A forearm ends in a forked platform, and this pin is the pivot. Distances are from the fork's middle plane.
- On the pin sit, from the middle outward: the forearm's eye, a spacer to 61 mm on each side, and a ball bearing 25 × 47 × 12 from 61 to 73. The bearing's inner ring is 32 outside.
- Eye, spacers and inner rings must be clamped endwise as one stack, without touching the bearings' outer rings or seals.
- It must slide in by hand from the front, and come out on site with hand tools.
- The forearm pulls or pushes with up to 1.1 kN.
- It moves with the platform at 2 g, so mass counts.
- Dry, dusty hall; 120 a year.

I turn the pin from 42CrMo4 and zinc it. It has a head in front and an M25 × 1.5 thread behind, for a standard slotted bearing nut. There is no keyway for a tab washer, so the nut goes on with medium-strength thread lock, which a hook spanner still breaks. The body is 24.98 in diameter, so it slides through 25 mm bores by hand.

The head is 31 across and 2 thick: it presses on the inner ring, which is 32, and on nothing else. A 4 × 2 slot across the tail holds the pin while the nut is tightened. A relief 22.7 in diameter lies under the rear bearing, so that the thread is full right up to the ring's face.

A 19 mm bore takes out 350 g over the 158 mm length. Taken as a beam on bearings 134 apart, the pin sees 1,100 × 134 / 4 = 37 N m, or 36 MPa in the hollow section.

The part in build123d (millimetres):

```python
"""Platform pin."""

import math
from build123d import *

LEAD_IN = 0.5
B6005 = (25, 47, 12, 32)
FORK_HALF = 42
FORK_SLOT = 27
RING_PILOT = 1
PIN_D, PIN_BORE, PIN_HEAD, COLLAR_D = B6005[0] - 0.02, 19, 2, 31  # ISO 286 g6: the pins slide in by hand, and a nut clamps rings, spacers and eye
PIN_TAIL = 10
PIN_SLOT = (4, 2)
NUT_RELIEF = (22.7, 2.5)
CHEEK_T = FORK_HALF - FORK_SLOT
RECESS = CHEEK_T - RING_PILOT - B6005[2]
CHEEK_OUT = 75
LOW = (Align.CENTER, Align.CENTER, Align.MIN)


def half_section(*corners):
    """(radius, z) round a turned section, from corners (diameter, z) or (diameter, z, chamfer)."""
    spots, points = [Vector(c[0] / 2, c[1]) for c in corners], []
    for k, (corner, spot) in enumerate(zip(corners, spots)):
        beside = (spots[k - 1], spots[(k + 1) % len(spots)]) if len(corner) > 2 else ()
        points += [spot + (other - spot).normalized() * corner[2] for other in beside] or [spot]
    return [(p.X, p.Y) for p in points]


def nut_relief(z, seat=PIN_D, thread=PIN_D):
    """Corners of the relief between an M25 thread and its seat; it lies under the ring whose face is at z."""
    inner = z - math.copysign(NUT_RELIEF[1], z)
    return [(thread, z), (NUT_RELIEF[0], z), (NUT_RELIEF[0], inner), (seat, inner)]


def pin_section(half):
    """A head in front and a thread behind."""
    head, tail = half + PIN_HEAD, -half - PIN_TAIL
    return half_section((PIN_BORE, tail, LEAD_IN), (PIN_D, tail, 1.2), *nut_relief(-half), (PIN_D, half), (COLLAR_D, half), (COLLAR_D, head, LEAD_IN), (PIN_BORE, head, LEAD_IN))


PIVOT_HALF = CHEEK_OUT - RECESS
half = PIVOT_HALF

with BuildPart() as pin:
    with BuildSketch(Plane.XZ):
        Polygon(*pin_section(half), align=None)
    revolve(axis=Axis.Z)
    with Locations((0, 0, -half - PIN_TAIL)):  # holds the pin while its nut is tightened
        Box(COLLAR_D, *PIN_SLOT, align=LOW, mode=Mode.SUBTRACT)

result = pin.part
```
